Six uprights hold a pallet conveyor above its base on a mobile robot, three on each side. They stand at x ±265 mm from the middle, at y 0 and ±500.

Each stands on a 4.8 mm steel base rail whose top face is 346.8 mm above the floor, and carries a lengthwise beam of 50 mm square tube with its underside at 530. A cross tie, also 50 mm square, meets its inner face, centred at height 385. Everything is welded.

The worst vertical load comes when a 1,200 kg pallet is fed out sideways almost to the tipping point. One beam then carries 13 kN, at worst all of it on its two outer posts. If a pallet jams against the station, the belts push the frame sideways with 4.3 kN, shared by all six. Dry indoor use; 1,500 a year.

At 1,500 a year, a straight saw cut with nothing to drill is the best piece to have. I use 50 x 50 x 4 mm tube in S235, the same outside size as the beam and the ties, so all the faces meet flush for welding.

The length is what lies between rail and beam, 183.2 mm, with both ends square.

The section has plenty in hand. An outer post carries 6.5 kN on about 700 mm², which is 9 MPa. Sideways, 720 N at the full height gives 132 N·m, or 14 MPa, even if the top were free to sway. Together that is about 23 MPa in a steel that yields at 235. A smaller tube would carry the load too, but it would add a second stock size and leave steps at every joint.

The model, in CadQuery:

```python
"""Post. Drawn lying along x, with the origin at its middle; on the robot it stands upright."""

import cadquery as cq

T5 = 4.76
DECK_Z = 342
BEAM_Z = 580
TUBE = 50
TUBE_WALL = 4
BASE_Z = DECK_Z + T5


def box_section(w, h, wall):
    return (
        cq.Sketch()
        .rect(w, h)
        .vertices()
        .fillet(2 * wall)
        .reset()
        .face(
            cq.Sketch().rect(w - 2 * wall, h - 2 * wall).vertices().fillet(wall),
            mode="s",
        )
    )


length = BEAM_Z - TUBE - BASE_Z

result = (
    cq.Workplane("YZ")
    .placeSketch(box_section(TUBE, TUBE, TUBE_WALL))
    .extrude(length / 2, both=True)
)
```
